A motor shaft turns the short shaft of its optical encoder through one loose middle piece, which is to be designed.

- Each shaft ends in a ground steel tongue, 4 mm wide (each flank ±0.007), 4 mm high and 13 mm across. The two tongues stand square to each other.
- The shoulders at the tongues' roots face each other 12.2 mm apart, ±0.45 mm.
- The shafts may lie about 0.1 mm out of line. The encoder's small bearings should feel little side force.
- The encoder gives 8,192 pulses a turn, so there must be no play in either direction.
- The piece turns in a 16 mm hole, at up to 3,000 rpm and 90 °C, for 20,000 h without service.
- Nothing may fog the optics nearby.
- It is put in by hand, and the encoder is then set on it blind. 20,000 a year.

One pulse is 0.005 mm at the rim, so a sliding fit is out: the piece must grip both tongues and still slide. I make an Oldham disc with two crossed slots, moulded in PPS-GF40, which stands the heat and grows little more than steel.

The disc is 10.4 mm long, which leaves 1.8 mm of end float. Each slot is 8.4 mm deep, far deeper than its tongue, so the two run past each other. Each pair of jaws then hangs on bridges only 2 mm thick and can spring open, which keeps the side force low.

Moulding can't hold the fit. The flanks carry 0.15 mm of stock, and the first 4 mm are milled to 3.95 mm, each flank ±0.01. The grip is then 0.016 to 0.084 mm. Chamfered mouths guide the tongues in.

Rim and bore lean by 3° to leave the mould; the wide end is 14.1 mm, clear of the hole. PFPE grease fills the slots for life and doesn't fog glass. Wear over 20,000 h is to be tested.

The model, in CadQuery:

```python
"""Coupling disc. The middle of the Oldham coupling: a slot in each end, square to each other. It is moulded with stock on the flanks."""

import math
import cadquery as cq

COUPLING_D = 13
TONGUE_W = 4
TONGUE_H = 4
COUPLING_WEB = 2.4
COUPLING_GRIP = 0.05
COUPLING_DRAFT = 3
COUPLING_H = 2 * TONGUE_H + COUPLING_WEB
COUPLING_BORE_D, COUPLING_BRIDGE, COUPLING_ROOT_R, FLANK_STOCK = 6, 2, 0.8, 0.15  # a bridge is what a slot leaves under its floor


def lean(depth, angle):
    return depth * math.tan(math.radians(angle))


def peg(diameter, z0, z1, draft):
    """A drafted boss or core pin, of that diameter at its tip z1."""
    return (
        cq.Workplane("XZ")
        .polyline([(0, z0), (diameter / 2 + lean(abs(z1 - z0), draft), z0), (diameter / 2, z1), (0, z1)])
        .close()
        .revolve(360, (0, 0, 0), (0, 1, 0))
    )


COUPLING_SLOT_W, COUPLING_SLOT_DEPTH = TONGUE_W - COUPLING_GRIP, COUPLING_H - COUPLING_BRIDGE
milled = True

# The slots run past each other, so that each pair of jaws springs on two thin bridges and slides lightly on its tongue.
# The flanks are milled tight on the ground tongues, and the filled PPS grows little more than steel, so that there is no backlash, hot or cold.
# Both slots are packed with PFPE grease for life, so that the flanks keep their grip; it doesn't fog the optics
w = COUPLING_SLOT_W / 2
moulded = lambda z: (w - FLANK_STOCK - lean(z, 1), z)
jaw = [(w, 0.4), (w, TONGUE_H), moulded(TONGUE_H)] if milled else [moulded(0.4 + FLANK_STOCK)]
flank = [(w + 0.3, 0), *jaw, moulded(COUPLING_SLOT_DEPTH)]
slot = (
    cq.Workplane("YZ")
    .polyline([*flank, *[(-y, z) for y, z in flank[::-1]]])
    .close()
    .extrude(COUPLING_D, both=True)
    .edges("|X and >Z")
    .fillet(COUPLING_ROOT_R)
)
disc = (
    peg(COUPLING_D, 0, COUPLING_H, COUPLING_DRAFT)
    .cut(peg(COUPLING_BORE_D, 0, COUPLING_H, COUPLING_DRAFT))
    .cut(slot)
    .cut(
        slot.rotate((0, 0, 0), (0, 0, 1), 90)
        .rotate((0, 0, 0), (1, 0, 0), 180)
        .translate((0, 0, COUPLING_H))
    )
)

result = disc
```
